- Takes the drive from a bevel wheel down to the last gear of a robot's wrist.
- Datum: the lower end of its teeth, heights upward.
- Driven gear: module 0.8, 82 teeth, 20°, 40 mm away, from -0.5 to 10.7 mm. It is in two halves, parted at 6.5 mm and sprung against both flanks; the lower half carries the load.
- Two ball bearings, 8 × 19 × 6 mm, start at 12.5 and 50.5 mm, with a loose spacer between their inner rings.
- The bevel wheel's hub, bore 8 mm, lies on the upper bearing from 56.5 to 74.8 mm. A 2.5 mm spring pin crosses it at 67 mm. Nothing may stand out above the hub.
- Ratio to the driven gear 82:18. That gear sees 18 N m at the peak, with constant reversals; this shaft turns at up to 480 rpm.
- Greased for life. 200 a year.

The ratio asks for 18 teeth of module 0.8, whose roots are only 12.4 mm across. A separate pinion on an 8 mm shaft would have a 2.2 mm wall, so teeth and shaft are one piece.

At the peak the teeth push with 18 / 0.0328 = 549 N, or 584 N along the line of action. The gear's lower half takes it, 12.25 mm from the middle of the lower bearing, which bends the 8 mm journal with 584 × 12.25 / 50.3 = 142 MPa. The torque is 18 × 18 / 82 = 3.95 N m, which gives about 53 MPa at the section with the pin's hole. Both are modest for 16MnCr5, which is case-hardened for the flanks.

The teeth are 10.5 mm long and reach both halves of the gear. An 11 mm collar, 2 mm long, bears on the lower inner ring only. The shaft ends at 73.5 mm, inside the hub. It is turned, cross-drilled, hobbed, hardened and then ground.

The model, in CadQuery:

```python
"""J6 pinion shaft. z points up, and the lower end of the teeth, the brief's datum, is at z = -80.5."""

import math
import cadquery as cq

LEAD_IN = 0.5
BEARING_698 = (8, 19, 6)
J6_MODULE = 0.8
J6_PINION_TEETH = 18
J6_BACKLASH = 0.04
J6_SHAFT_BEARINGS = (-30, -68)
J6_PINION_Z = (-80.5, -70)
J6_SHAFT_TOP = -7
BEVEL_PIN_AT = (-57, -13.5)
SPACER_D = 11
BEVEL_PINS = ((2, 12, 0.4), (2.5, 16, 0.5))  # ISO 8752 spring pins: diameter, length, wall; the second is the bevel wheel's, the first belongs to another shaft


def involute(module, teeth, backlash, steps=(0, 0.5, 1)):
    """Radius and half the tooth's angle at steps from the foot of the flank to the tip; and the root radius."""
    pitch = module * teeth / 2
    base, root = pitch * math.cos(math.radians(20)), pitch - 1.25 * module
    roll = lambda r: math.tan(a := math.acos(base / r)) - a
    foot = max(base, root)
    radii = [foot + step * (pitch + module - foot) for step in steps]
    return [(r, (math.pi * module / 2 - backlash) / (2 * pitch) + roll(pitch) - roll(r)) for r in radii], root


def polar(radius, angle):
    return radius * math.cos(angle), radius * math.sin(angle)


def gear(module, teeth, start, end, backlash):
    """A spur gear between two levels, with straight stems from the root to the foot of each flank."""
    flank, root = involute(module, teeth, backlash)
    half, step = flank[0][1], 2 * math.pi / teeth
    outline = cq.Workplane("XY", origin=(0, 0, start)).moveTo(*polar(root, -half))
    for middle in (k * step for k in range(teeth)):
        rise = [polar(r, middle - a) for r, a in flank]
        fall = [polar(r, middle + a) for r, a in flank[::-1]]
        outline = (
            outline.lineTo(*rise[0])
            .threePointArc(rise[1], rise[2])
            .threePointArc(polar(flank[-1][0], middle), fall[0])
            .threePointArc(fall[1], fall[2])
            .lineTo(*polar(root, middle + half))
            .threePointArc(polar(root, middle + step / 2), polar(root, middle + step - half))
        )
    return outline.close().extrude(end - start)


def tip(module, teeth):
    return module * (teeth + 2) / 2


# The blank stands clear of the tooth tips, so its larger chamfers leave LEAD_IN on the teeth.
blank = (
    cq.Workplane("XY", origin=(0, 0, J6_PINION_Z[0]))
    .circle(tip(J6_MODULE, J6_PINION_TEETH) + LEAD_IN)
    .extrude(J6_PINION_Z[1] - J6_PINION_Z[0])
    .edges("%CIRCLE")
    .chamfer(2 * LEAD_IN)
)
pinion = gear(J6_MODULE, J6_PINION_TEETH, *J6_PINION_Z, J6_BACKLASH).intersect(blank)

spacer = (
    cq.Workplane("XY", origin=(0, 0, J6_PINION_Z[1]))
    .circle(SPACER_D / 2)
    .extrude(J6_SHAFT_BEARINGS[1] - J6_PINION_Z[1])
)
shaft = (
    cq.Workplane("XY", origin=(0, 0, J6_SHAFT_BEARINGS[1]))
    .circle(BEARING_698[0] / 2)
    .extrude(J6_SHAFT_TOP - J6_SHAFT_BEARINGS[1])
    .faces(">Z")
    .edges()
    .chamfer(LEAD_IN)
)

# pin of the bevel wheel
pin_hole = (
    cq.Workplane("YZ", origin=(0, 0, BEVEL_PIN_AT[1]))
    .circle(BEVEL_PINS[1][0] / 2)
    .extrude(BEARING_698[0], both=True)
)

result = pinion.union(spacer).union(shaft).cut(pin_hole)
```
